A small camera head on a demonstration car needs an upright that holds its tilt pivot 51 mm above the underside of a 4 mm deck. The upright passes through an open notch in the deck's edge, 5.6 mm long in the direction of the fixing screws and deep enough for a part 12.5 mm wide; two M4 screws come down through the deck 11.5 and 28 mm from the upright's outer face. The head's lug, 7 mm in radius, is clamped against the upright by an M4 screw with 9 mm washers, and a 2 mm dowel 6.25 mm below the pivot must stand 2 mm out toward it as a tilt stop. A knock of 10 N along the pivot axis can act 95 mm above the deck's underside. Forty are needed a year, for use indoors.

The knock bends the part in its thin direction, and the worst place is the foot's first screw hole. There 10 N × 96 mm = 960 N·mm meets a section 8 mm wide. At 2 mm thick that is 180 MPa; at 1.5 mm it would be 320, close to the yield of normalised C45 at about 340. So it is 2 mm C45 strip, laser-cut, bent once and painted black.

The foot lies under the deck and is 37 mm long, to take both screws. The 3 mm inside bend fits within the notch. The top is rounded to 6.25 mm about the pivot, the same as half the width.

The dowel hole is reamed to 1.98 mm for a press fit. A 4 mm dowel flush with the far face then stands out by the 2 mm asked. The dowel clears the washer by 0.75 mm. Two more 4.5 mm holes lie along the upright.

CAD program (build123d, mm):

```python
"""Strut. z = 0 is the foot's underside, 2 mm below the deck's underside, and x = 0 is the upright's outer face.
DECK_TOP, DECK_UNDER, STRUT_HOLES, PIVOT_Z and FOOT_Z are heights above the floor that the car stands on."""

from build123d import *

M4_CLEAR = 4.5
DECK_T, DECK_TOP = 4, 50
DECK_UNDER = DECK_TOP - DECK_T
STRUT_W = 12.5
STRUT_T = 2
STRUT_BEND_R = 3
STRUT_HOLES, PIVOT_Z = (61.5, 77), 97
FOOT_HOLES = (11.5, 28)
FOOT_L, FOOT_CORNER_R = 37, 3
FOOT_Z = DECK_UNDER - STRUT_T
STOP_D = 2
STOP_FIT = 0.02
STOP_R = 6.25


def angle_section(t, r, leg, foot):
    """A bent angle with its outer corner at the origin, the leg along +y and the foot along +x."""
    with BuildSketch() as section:
        Polygon((0, 0), (foot, 0), (foot, t), (t, t), (t, leg), (0, leg), align=None)
        fillet([v for v in section.vertices() if (round(v.X, 3), round(v.Y, 3)) == (t, t)], r)
        fillet([v for v in section.vertices() if (round(v.X, 3), round(v.Y, 3)) == (0, 0)], r + t)
    return section.sketch


pivot = PIVOT_Z - FOOT_Z
section = Plane.XZ * angle_section(STRUT_T, STRUT_BEND_R, pivot, FOOT_L)
with BuildPart() as strut:
    extrude(section, amount=STRUT_W / 2, both=True)
    fillet(strut.edges().filter_by(Axis.Z).group_by(Axis.X)[-1], FOOT_CORNER_R)
    with BuildSketch(Plane.YZ), Locations((0, pivot)):
        Circle(STRUT_W / 2)
    extrude(amount=STRUT_T)
    with BuildSketch(Plane.YZ), Locations([(0, z - FOOT_Z) for z in (*STRUT_HOLES, PIVOT_Z)]):
        Circle(M4_CLEAR / 2)
    extrude(amount=STRUT_T, mode=Mode.SUBTRACT)
    with Locations(Plane.YZ.offset(STRUT_T) * Pos(0, pivot - STOP_R)):
        Hole((STOP_D - STOP_FIT) / 2, STRUT_T)
    with Locations([(x, 0, STRUT_T) for x in FOOT_HOLES]):
        Hole(M4_CLEAR / 2, STRUT_T)

result = strut.part
```
